The insulating body of one C13 outlet, used sixteen times in a rack power unit.
- Plug side: IEC 60320 C13, long side upright, 18 mm deep. From its centre, line pins at (−2, ±7) mm, earth at (2, 0).
- Panel: 2 mm steel, 2.14 mm coated, opening 25.5 × 33.5 mm. Neighbours sit 29.5 mm to the side and 37 mm above or below. Only the front is free for fitting.
- Contacts enter from behind: pairs of leaves 5.8 mm wide and 14 mm long, 2.8 mm apart inside at their tips, rising from channels 7.9 mm deep that run on to the next outlet.
- A 1.6 mm plate, 28.8 mm high at its middle and 31.6 mm at its corners, closes the channels from behind and must be held by this piece.
- Live tips at least 5 mm behind the face.
- Plug push and pull: 50 N.
- 64,000 a year.

Polycarbonate V0, injection moulded, gives insulation and springy snaps in one piece. A 27.5 × 35.5 mm flange takes the push; it overlaps the opening by 1 mm a side.

Two arms in the side walls take the pull. Their barbs are 0.8 mm, and passing the panel strains the 12 mm arms by about 0.8%. The catch is a 15° wedge with some 0.2 mm of play behind the coated sheet, so a thicker coat still passes. Two slides form the arms.

Each slot guides its pin over 4 mm. Below it, two pips stand 0.3 mm between the leaf tips, so neither tip can close into the pin's way. The tips end 5.3 mm behind the face.

At the rear, two hooks 8 mm wide hold the plate. Windows in the floor of the well let the mould form their barbs from the front. The boss is cored from behind to keep its walls thin, and the walls have half a degree of draft.

The part in FreeCAD (millimetres):

```python
"""C13 housing. z = 0 is the face of the panel, 2 mm behind the outlet's own face; z points toward the plug."""

from math import degrees, radians, tan
import FreeCAD as App
import Part
from FreeCAD import Vector

PANEL = 2
C13 = dict(flange=(27.5, 35.5), boss=(15.6, 23), recess=(22.8, 30.8), key=5, corner=2, depth=18,
           pins=[(-2, 7), (2, 0), (-2, -7)], slot=(4.6, 2.4), chamber=(6.6, 6.1),
           cores=[(-4.4, 0, 3.3, 4.7), (3.9, 6.1, 2.5, 3.1), (3.9, -6.1, 2.5, 3.1)])
FACE, DRAFT, ENTRY = 2, 0.5, 0.4
WALL, FLOOR, GUIDE = 1.2, 1.5, 4  # a slot guides its pin over GUIDE
ARM, ARM_SLIT, BARB, RAMP, CATCH, WEDGE = (8, 12), 1.2, 0.8, 7, PANEL + 0.5, 15  # the catch is a wedge that passes the thickest coated panel
HOOK, HOOK_BARB, HOOK_HEAD, HOOK_WINDOW = (8, 1.4), 0.9, 2.2, (9, 1.8)  # hold the back
BACK_PLATE = 1.6
FIT = 0.1
CHANNEL = 7.9
LEAF = 14
PIP = 0.3  # so far a pip at each end of the slot stands between the leaves, and keeps their ends out of the pin's way

X, Y, Z = Vector(1, 0, 0), Vector(0, 1, 0), Vector(0, 0, 1)


def outline(kind, size, grow=0):
    """The keyed outline of an outlet's boss or recess."""
    width, height = (s + 2 * grow for s in kind[size])
    gap = (width - kind["boss"][0]) / 2
    key = kind["key"] + 0.5 * gap
    x, y = width / 2, height / 2
    points = [(-x, -y), (x - key, -y), (x, key - y), (x, y - key), (x - key, y), (-x, y)]
    return [Vector(*p, 0) for p in points], kind["corner"] + 0.4 * gap


def rectangles(points, width, height, radius=0):
    """A rectangle at each point."""
    x, y = width / 2, height / 2
    corners = [(-x, -y), (x, -y), (x, y), (-x, y)]
    return [([Vector(px + cx, py + cy, 0) for cx, cy in corners], radius) for px, py in points]


def drafted(sketch, z, height, taper=DRAFT):
    """A sketch extruded from z, narrowing on its way. A sketch is its corners, anticlockwise, and their radius."""
    points, radius = sketch
    inset = abs(height) * tan(radians(taper))
    faces, slants = [], []

    # corners
    for before, corner, after in zip(points[-1:] + points[:-1], points, points[1:] + points[:1]):
        n = (corner - before).normalize().cross(Z)
        m = (after - corner).normalize().cross(Z)
        bisector = (n + m) * (1 / (1 + n.dot(m)))
        if radius:
            centre = corner - bisector * radius + Z * z
            first, last = [(centre + v * radius, centre + v * (radius - inset) + Z * height) for v in (n, m)]
            faces.append(Part.makeLine(*first).revolve(centre, Z, degrees(n.getAngle(m))))
        else:
            first = last = (corner + Z * z, corner - bisector * inset + Z * (z + height))
        slants.append((first, last))

    # sides
    for (_, a), (b, _) in zip(slants, slants[1:] + slants[:1]):
        faces.append(Part.Face(Part.makePolygon([a[0], b[0], b[1], a[1], a[0]])))

    # ends
    for level in (z, z + height):
        rim = [e for f in faces for e in f.Edges if all(abs(v.Z - level) < 1e-6 for v in e.Vertexes)]
        faces.append(Part.Face(Part.Wire(Part.sortEdges(rim)[0])))
    return Part.makeSolid(Part.makeShell(faces))


def prism(points, direction):
    """A closed polygon, extruded."""
    return Part.Face(Part.makePolygon(points + points[:1])).extrude(direction)


def rear(kind):
    """z of the rear face of a housing."""
    return FACE - kind["depth"] - FLOOR


def hook_y(kind):
    """The inner face of a hook, at its root."""
    return kind["recess"][1] / 2 - 0.8


def recess(kind):
    """The well that takes the shroud of a plug, with a window through its floor down to the barb of each hook."""
    y = hook_y(kind) - HOOK_WINDOW[1] / 2
    windows = rectangles([(0, -y), (0, y)], *HOOK_WINDOW)
    well = drafted(outline(kind, "recess"), FACE, -kind["depth"])
    return well.fuse([drafted(w, rear(kind) + FLOOR, -FLOOR - CHANNEL - BACK_PLATE - FIT) for w in windows])


kind = C13

side, pins = kind["recess"][0] / 2 + WALL, kind["pins"]
roof, pip, heel = FACE - GUIDE, rear(kind) + LEAF - PIP, BARB * tan(radians(WEDGE)) - CATCH
slope = tan(radians(DRAFT))

part = drafted(rectangles([(0, 0)], *kind["flange"], 0.8)[0], 0, FACE, taper=2)
part = part.fuse(drafted(outline(kind, "recess", WALL), 0, rear(kind)))

# hooks
length = CHANNEL + BACK_PLATE + FIT + HOOK_HEAD
y = hook_y(kind) + (HOOK[1] - HOOK_BARB) / 2
hook = drafted(rectangles([(0, y)], HOOK[0], HOOK[1] + HOOK_BARB)[0], rear(kind), -length)
tip, lead = rear(kind) - length, HOOK_HEAD - 0.5
edge = hook_y(kind) - HOOK_BARB + length * slope
bevel = prism(
    [Vector(-HOOK[0], *p) for p in
     [(edge + HOOK_BARB, tip), (edge - lead * slope, tip + lead), (edge - 1, tip + lead), (edge - 1, tip)]],
    X * (2 * HOOK[0]))
hook = hook.cut(bevel)
part = part.fuse([hook, hook.mirror(Vector(), Y)])

part = part.cut(recess(kind))
part = part.fuse(drafted(outline(kind, "boss", 0.1), rear(kind) + FLOOR, kind["depth"]))

# chambers
chambers = rectangles(pins, *kind["chamber"], 0.4)
part = part.cut([drafted(c, rear(kind), roof - rear(kind)) for c in chambers])

# cores
grow = -rear(kind) * slope
for x, y, width, height in kind["cores"]:
    core = rectangles([(x, y)], width + 2 * grow, height + 2 * grow, 0.6 + grow)[0]
    part = part.cut(drafted(core, rear(kind), -rear(kind)))

# pips
pips = rectangles(pins, kind["chamber"][0], kind["slot"][1])
part = part.fuse([drafted(p, roof, pip - roof) for p in pips])

# slots, widest at the pips
grow = (FACE - pip) * slope
slots = rectangles(pins, *(s + 2 * grow for s in kind["slot"]))
part = part.cut([drafted(s, pip, FACE - pip) for s in slots]).removeSplitter()
part = part.makeChamfer(ENTRY, [e for e in part.Edges if e.BoundBox.ZMin > FACE - 0.01])

# snap arms
inner, outer, foot = ARM[0] / 2, ARM[0] / 2 + ARM_SLIT, -CATCH - ARM[1]
slits = prism(
    [Vector(side - WALL - 0.5, *p) for p in
     [(-outer, 0), (-outer, foot), (-inner, foot), (-inner, heel),
      (inner, heel), (inner, foot), (outer, foot), (outer, 0)]],
    X * (WALL + 1))
part = part.cut([slits, slits.mirror(Vector(), X)])
barb = prism(
    [Vector(x, -ARM[0] / 2, z) for x, z in
     [(side - 0.5, heel), (side - 0.5, -CATCH - RAMP), (side - 0.1, -CATCH - RAMP),
      (side + BARB, -CATCH - 1), (side + BARB, -CATCH), (side, heel)]],
    Y * ARM[0])
result = part.fuse([barb, barb.mirror(Vector(), X)]).removeSplitter()
Part.show(result)
```
